Design the front shell of a yard robot, between its steered front wheels. It covers the frame and steering from 14 to about 290 mm below the lid's seam. Datum: the seam, on the centre plane over the front axle.

A frame bar sits behind it, 117 below, with its front face at a radius of 259 round an upright line 32 behind the datum. It has M6 threads at 13° and 20° to each side. Four 12 mm posts, 45 to each side and 172 and 218 below, run forward through the shell to a bumper plate 235 ahead, which takes all knocks. From 256 below, this plate bends back under the shell and falls at 28°, to end 162 ahead and 293 below. A curved light, 208 wide, is bonded on from 1 to 46 below; its back has a radius of 190 round the same line. Single leads pass forward on the centre plane, 30 and 195 below.

At axle height the steered tyres come in to 165 from the centre plane; above them, 40 below the seam, 230 is free. Spray, stones, sun, -20 to 40 °C. Sixty a year.

The bumper takes the knocks, so this is a light cover against spray and stones. I vacuum-form it from 3 mm ASA over a raised tool, which leaves the front face thickest, where the stones hit.

The front is turned about the given upright line: a collar of 190 mm radius for the light, then a step out to 262 mm. That puts the inside on the bar's 259 mm face, and the outside 230 ahead, 5 short of the bumper plate. Underneath, the chin slopes back at 28° too, and stays about 4 mm above the plate. The cheeks keep the lower part within about 130 of the centre plane, clear of the tyres. At any one height they spread by 11 mm in 100 toward the rear, which is 6.4° of draft. The wheel arches are routed from behind.

Holes of 9.2 mm take sleeves 3.2 long round the M6 screws. The screws clamp the sleeves, so the plastic doesn't creep. The bumper's posts pass through 14 mm holes with 1 mm all round, and load nothing. Holes of 6 and 8 mm pass the leads.

CAD program (CadQuery, mm):

```python
"""Nose."""

import math
import cadquery as cq

SKIN = 3
TUB_FLANGE = -13
NOSE_AXIS, NOSE_R, COLLAR_R, NOSE_EDGE, NOSE_BOTTOM = 32, 262, 190, 20, -288
NOSE_PROFILE = [(COLLAR_R, 20), (COLLAR_R, -50, 5), (NOSE_R, -96, 26), (NOSE_R, -252, 30), (150, -312)]
NOSE_CHEEK, NOSE_CHEEK_Y, NOSE_CHEEK_WAY = [(96, -420), (126, -40, 70), (250, 70)], -150, (0.08, 1, -0.4)
NOSE_ARCH = [(-150, -300), (-112, -266, 30), (-92, -136, 200), (-70, -78, 80), (-22, -20), (-22, 0)]
NOSE_SCREW_Z = -117
NOSE_SCREW_ANGLES = (-20, -13, 13, 20)
NOSE_SLEEVE_D = 9
MAT_LEAD = (0, -195)
BUMPER_SCREWS = [(x, z) for x in (-45, 45) for z in (-172, -218)]


def sin(degrees):
    return math.sin(math.radians(degrees))


def cos(degrees):
    return math.cos(math.radians(degrees))


Y = (0, 1, 0)


def outline(workplane, corners, inset=0.0):
    """A closed wire through corners (u, v) or (u, v, radius), the first one sharp, with every side moved in by inset."""
    pts = [cq.Vector(*c[:2]) for c in corners]
    turn = math.copysign(1, sum(a.cross(b).z for a, b in zip(pts, pts[1:] + pts[:1])))
    ends = []
    for before, here, after, corner in zip(pts[-1:] + pts, pts, pts[1:] + pts[:1], corners):
        a, b = (here - before).normalized(), (after - here).normalized()
        here = here + cq.Vector(-a.y - b.y, a.x + b.x) * (turn * inset / (1 + a.dot(b)))
        radius = corner[2] - inset * turn * math.copysign(1, a.cross(b).z) if len(corner) > 2 else 0
        half = a.getAngle(b) / 2
        reach = radius * math.tan(half)
        if radius > 0:
            middle = here + (b - a).normalized() * (radius * (1 / math.cos(half) - 1))
            ends.append((here - a * reach, middle, here + b * reach))
        else:
            ends.append((here,))
    wire = workplane.moveTo(ends[0][0].x, ends[0][0].y)
    for end in ends[1:]:
        wire = wire.lineTo(end[0].x, end[0].y)
        if len(end) > 1:
            wire = wire.threePointArc((end[1].x, end[1].y), (end[2].x, end[2].y))
    return wire.close()


def drilled(d, at, way, depth):
    """What a hole takes away, from 1 mm outside its mouth."""
    return cq.Workplane(cq.Plane(origin=at, normal=way)).workplane(offset=-1).circle(d / 2).extrude(depth + 1)


def edges_between(body, first, second):
    """The edges of body in which the skins of the two solids that made it meet."""
    skins = [cq.Compound.makeCompound(s.faces().vals()) for s in (first, second)]
    edges = []
    for e in body.edges().vals():
        point = cq.Vertex.makeVertex(*e.positionAt(0.4).toTuple())
        if all(skin.distance(point) < 1e-3 for skin in skins):
            edges.append(e)
    return edges


def nose_body(wall):
    """The nose as a solid that runs on past its edges, less a wall."""
    front = (
        outline(cq.Workplane("XZ"), [*NOSE_PROFILE, (20, -312), (20, 20)], wall)
        .revolve(176, (0, 0, 0), (0, 1, 0))
        .rotate((0, 0, 0), (0, 0, 1), -178)
        .translate((0, NOSE_AXIS, 0))
    )
    way = cq.Vector(*NOSE_CHEEK_WAY).normalized()
    across = cq.Plane(origin=(0, NOSE_CHEEK_Y, 0), xDir=(way.y, -way.x, 0), normal=way * -1)
    seen = []
    for c in [*NOSE_CHEEK, (400, 70), (400, -420)]:
        p = across.toLocalCoords(cq.Vector(c[0], NOSE_CHEEK_Y, c[1]))
        seen.append((p.x, p.y, *c[2:]))
    cheek = outline(cq.Workplane(across).workplane(offset=-400), seen, -wall).extrude(700)
    other = cheek.mirror("YZ", (0, 0, 0))
    body = front.cut(cheek).cut(other)
    edges = []
    for e in edges_between(body, front, cheek) + edges_between(body, front, other):
        middle = e.positionAt(0.5)
        if -311 + wall < middle.z < 19 - wall and middle.y < 0:
            edges.append(e)
    return body.newObject(edges).fillet(NOSE_EDGE - wall)


def radial(angle, radius):
    """A place on the nose at the height of its screws, and the way in."""
    return (radius * sin(angle), NOSE_AXIS - radius * cos(angle), NOSE_SCREW_Z), (-sin(angle), cos(angle), 0)


NOSE_HOLES = [
    *[drilled(NOSE_SLEEVE_D + 0.2, *radial(a, NOSE_R), SKIN + 1) for a in NOSE_SCREW_ANGLES],
    *[drilled(14, (x, NOSE_AXIS - NOSE_R + 2, z), Y, 10) for x, z in BUMPER_SCREWS],
    drilled(6, (0, NOSE_AXIS - COLLAR_R, -30), Y, SKIN + 1),
    drilled(8, (MAT_LEAD[0], NOSE_AXIS - NOSE_R, MAT_LEAD[1]), Y, SKIN + 1),
]

nose_side = outline(cq.Workplane("YZ").workplane(offset=-250), [*NOSE_ARCH, (-300, 0), (-300, -300)]).extrude(500)
nose_height = cq.Workplane("XY", origin=(0, 0, NOSE_BOTTOM)).rect(800, 800).extrude(TUB_FLANGE - 1 - NOSE_BOTTOM)

nose = nose_body(0).cut(nose_body(SKIN)).intersect(nose_side).intersect(nose_height)
for hole in NOSE_HOLES:
    nose = nose.cut(hole)

result = nose
```
